Dust must be kept off an optical encoder at the back of a small motor. Design the cap that does it. Datum: the flat rear face of the bearing carrier, and the shaft axis.

- The carrier is 56.9 mm wide; its top lies 27.7 above the axis, its bottom 28.5 below. Its corners are cut back at a radius of 6.1 mm round the mounting screws' axes, on a 47.14 mm square.
- It offers two M2.5 threads level with the axis, 17.5 mm to the right and 19 to the left as seen from behind, each in a bore 5 mm wide and 0.7 deep.
- Inside: shaft end 11 mm deep; code disk 25.4 mm across; read head 26.7 wide, 7.5 to 19.5 above the axis, 10.5 deep with its screws.
- Four screw heads, 5.5 mm across and 3 high, centred 24.0 to the sides and 12.8 above and below.
- Two 1.8 mm leads, 5 apart, leave upward 6.5 mm behind the datum.
- They enter a closed box, whose tray lies 28.6 mm above the axis. Its window for them is 12 mm wide and lies 3 to 10 behind the datum. Foam under the tray surrounds the window: 1.5 mm thick, 20 wide, from 3.9 ahead of the datum to 13.1 behind it.
- The machine leaves 21 mm behind the datum. The housing reaches about 90 °C.
- 10,000 a year.

The cap carries no load but must stay in shape at 90 °C, which suits moulded PBT with 30% glass. It is a box 14.4 mm deep with 1.5 mm walls, drafted by 1°. The floor passes the shaft end by 1.9 mm. Plain side walls would pass the four screw heads by only 0.16 mm and could catch on them: the M3 screws have 0.2 mm of play to each side in their 3.4 mm holes, and the cap 0.1 on its pilots, 0.3 together. So the wall has a recess beside each head, 0.4 mm deep, 5 long and reaching 3.5 in from the rim. It passes the head by 0.56 mm; 1.1 mm of wall is left there.

Two tubes inside carry the screws, whose heads sink into wells and bear on 1.5 mm seats near the rim. Short screws then do, and the floor isn't bent. Round each screw a pilot of 4.8 mm, 0.6 high, enters the carrier's bore and locates the cap. With 17.5 and 19 mm to the two sides it fits one way only.

A notch in the top edge, 12 mm wide and 9.5 long, lets both leads out and can be slipped over them. The foam under the tray keeps dust out of it: the cap's top squeezes it to about 1 mm, over a strip 4 mm wide on each side of the notch and about 3 behind it. Its sides lean by 3°, so that the mould's steel can shut there without rubbing.

CAD program (CadQuery, mm):

```python
"""Rear cap. A dust cap over the encoder; z = 0 is its rim, on the carrier. The motor lies toward +z, and y is up."""

import cadquery as cq

FRAME = 57.15
MOUNT_PITCH = 47.14
RELIEF_R, RELIEF_EDGE = 6, 1.5  # corner reliefs for the mounting screws and their key
LENGTH = 58.4  # from the mounting face to the rear
DRAFT_PLASTIC = 1
FLANGE_L = 10  # the motor's front flange; its body and the carrier follow
BODY_L = 30
BODY_REAR_X = -FLANGE_L - BODY_L
CARRIER_T = 4
CARRIER_X = BODY_REAR_X - CARRIER_T  # its rear face
POSTS = [(-17.5, 0), (19, 0)]  # the carrier's two threads; unequal, so that the cap fits one way only
CAP_L = LENGTH + CARRIER_X
CAP_WALL = 1.5
REAR_INSET, REAR_DROP = 0.1, 0.8  # as on the carrier; both stay clear of the tray above
CAP_WELL_D, CAP_TUBE_D, CAP_SEAT_T = 5.6, 7.6, 1.5
CAP_PILOT_D = 4.8
CAP_PILOT_H = 0.6
CAP_NOTCH, SHUT_OFF = (12, 9.5), 3  # its sides lean as the mould's steel does where it shuts
SCREW_HEAD_V = 12.8  # the carrier's four screw heads lie so far above and below the axis
SCREW_RECESS = (0.4, 5, 3.5)  # in the side wall beside each head: depth, length, reach from the rim
METRIC = {2: (0.4, 2.4, 3.8, 2, 1.5), 2.5: (0.45, 2.9, 4.5, 2.5, 2), 3: (0.5, 3.4, 5.5, 3, 2.5)}
SMALL = 2.5


def frame_outline(inset=0.0, edge=RELIEF_EDGE, drop=0.0):
    """The square of the frame with its four corner reliefs; drop: how much lower its top lies."""
    side = FRAME - 2 * inset
    pitch = MOUNT_PITCH + 2 * RELIEF_R
    relief = 4 * RELIEF_R + 2 * inset
    return (
        cq.Sketch()
        .push([(0, -drop / 2)])
        .rect(side, side - drop)
        .reset()
        .rarray(pitch, pitch, 2, 2)
        .rect(relief, relief, mode="s")
        .reset()
        .vertices("not (>X or <X or >Y or <Y)")
        .fillet(RELIEF_R + inset)
        .reset()
        .vertices(">X or <X or >Y or <Y")
        .fillet(edge)
        .reset()
    )


cap = (
    cq.Workplane("XY")
    .placeSketch(frame_outline(REAR_INSET, 2, REAR_DROP))
    .extrude(-CAP_L, taper=DRAFT_PLASTIC)
    .faces("<Z")
    .edges()
    .fillet(1.5)
)
hollow = (
    cq.Workplane("XY")
    .placeSketch(frame_outline(REAR_INSET + CAP_WALL, 1, REAR_DROP))
    .extrude(CAP_WALL - CAP_L, taper=DRAFT_PLASTIC)
)
tubes = (
    cq.Workplane("XY")
    .pushPoints(POSTS)
    .circle(CAP_TUBE_D / 2)
    .extrude(CAP_WALL / 2 - CAP_L, taper=-DRAFT_PLASTIC)
)
cap = (
    cap.cut(hollow)
    .union(tubes)
    .faces(cq.selectors.NearestToPointSelector((0, 0, CAP_WALL - CAP_L)))
    .edges()
    .fillet(0.6)
)

# pilots that enter the carrier
pilots = cq.Workplane("XY").pushPoints(POSTS).circle(CAP_PILOT_D / 2).extrude(CAP_PILOT_H, taper=5)

# wells for its two screws
wells = (
    cq.Workplane("XY", origin=(0, 0, -CAP_L))
    .pushPoints(POSTS)
    .circle(CAP_WELL_D / 2)
    .extrude(CAP_L - CAP_SEAT_T, taper=DRAFT_PLASTIC)
)
holes = cq.Workplane("XY").pushPoints(POSTS).circle(METRIC[SMALL][1] / 2).extrude(CAP_L, both=True)

# both feedback leads leave upward
notch = (
    cq.Workplane("XY")
    .center(0, FRAME / 2 - REAR_DROP)
    .rect(CAP_NOTCH[0], 4 * CAP_WALL)
    .extrude(-CAP_NOTCH[1], taper=SHUT_OFF)
)

# recesses beside the screw heads; each bar spans the hollow and cuts both side walls
recesses = (
    cq.Workplane("XY")
    .pushPoints([(0, -SCREW_HEAD_V), (0, SCREW_HEAD_V)])
    .rect(FRAME - 2 * (REAR_INSET + CAP_WALL - SCREW_RECESS[0]), SCREW_RECESS[1])
    .extrude(-SCREW_RECESS[2], taper=DRAFT_PLASTIC)
)

result = cap.union(pilots).cut(wells).cut(holes).cut(notch).cut(recesses)
```
